In the first stage of a planetary gear motor, three planets roll between a 37-tooth sun and a fixed 107-tooth ring, both module 1 with 20 degree spur teeth. Each planet's axis lies 36 mm from the common axis of sun and ring; it turns on a needle cage of 18 mm outside diameter and 10 mm width, whose needles roll on the planet itself, between two 26 mm washers that stand 10.3 mm apart. Each mesh carries 92 N at about 1,100 rpm on the pin, in either direction, up to 24 hours a day in splashed oil; the sun is slid in endwise when the motor is fitted, and 7,500 planets are needed a year.

Sun and ring fix the tooth count: (107 - 37) / 2 = 35 teeth, which also gives the 36 mm centres.

The needles use the planet's bore as their outer race, so the bore must be hard. I take 16MnCr5, hobbed while soft and then case-hardened, with the 18 mm bore ground afterwards to bring it back to size. The flanks stay as hobbed. Between tooth root and bore there is a rim of 16.25 - 9 = 7.25 mm.

The width is 10 mm, the same as the cage, and leaves 0.3 mm of play between the washers. The teeth are 0.06 mm thinner than nominal at the pitch circle, so that they don't bind on both flanks. Chamfers of 0.5 mm at both ends of the teeth help the sun to slide into mesh.

CAD program (FreeCAD, mm):

```python
"""First planet."""

from math import acos, cos, degrees, pi, radians, sin, tan

import FreeCAD as App
import Part
from FreeCAD import Vector

MODULE = 1
PRESSURE_ANGLE = 20
THINNING = 0.06
PLANET_TEETH = (35, 44)
PLANET_W = (10, 17)
PLANET_CHAMFER = 0.5
PLANET_BORE = 18


def polar(radius, angle):
    return Vector(radius * cos(radians(angle)), radius * sin(radians(angle)), 0)


def turned(profile):
    """Revolves what lies between the axis and a profile of (r, z)."""
    points = [(0, profile[0][1]), *profile, (0, profile[-1][1])]
    # Drawn on -X, where the seam falls in a tooth gap
    wire = Part.makePolygon([Vector(-r, 0, z) for r, z in points + points[:1]])
    return Part.Face(wire).revolve(Vector(0, 0, 0), Vector(0, 0, 1), 360)


def gear(teeth, addendum=1, dedendum=1.25, thinning=THINNING, turn=0):
    """An involute spur outline with a tooth on +X."""
    pitch = MODULE * teeth / 2
    base, tip, root = pitch * cos(radians(PRESSURE_ANGLE)), pitch + addendum * MODULE, pitch - dedendum * MODULE
    start = max(base, root)
    middle = (start + tip) / 2

    def involute(r):
        return tan(acos(base / r)) - acos(base / r)

    def flank(r, tooth, side):
        half = (pi * MODULE / 2 - thinning) / (2 * pitch) + involute(pitch) - involute(max(r, base))
        return polar(r, turn + tooth * 360 / teeth + side * degrees(half))

    edges = []
    for k in range(teeth):
        if root < base:
            edges.append(Part.LineSegment(flank(root, k, -1), flank(base, k, -1)).toShape())
        edges.append(Part.Arc(flank(start, k, -1), flank(middle, k, -1), flank(tip, k, -1)).toShape())
        edges.append(Part.Arc(flank(tip, k, -1), flank(tip, k, 0), flank(tip, k, 1)).toShape())
        edges.append(Part.Arc(flank(tip, k, 1), flank(middle, k, 1), flank(start, k, 1)).toShape())
        if root < base:
            edges.append(Part.LineSegment(flank(base, k, 1), flank(root, k, 1)).toShape())
        edges.append(Part.Arc(flank(root, k, 1), flank(root, k + 0.5, 0), flank(root, k + 1, -1)).toShape())
    return Part.Face(Part.Wire(edges))


def tip_d(teeth):
    return MODULE * (teeth + 2)


def planet_profile(stage):
    tip, width = tip_d(PLANET_TEETH[stage]) / 2, PLANET_W[stage]
    return [(tip - PLANET_CHAMFER, 0), (tip, PLANET_CHAMFER), (tip, width - PLANET_CHAMFER), (tip - PLANET_CHAMFER, width)]


def make_planet(stage):
    planet = gear(PLANET_TEETH[stage], addendum=1.1).extrude(Vector(0, 0, PLANET_W[stage]))
    planet = planet.common(turned(planet_profile(stage)))
    return planet.cut(Part.makeCylinder(PLANET_BORE / 2, PLANET_W[stage]))


result = make_planet(0)
Part.show(result)
```
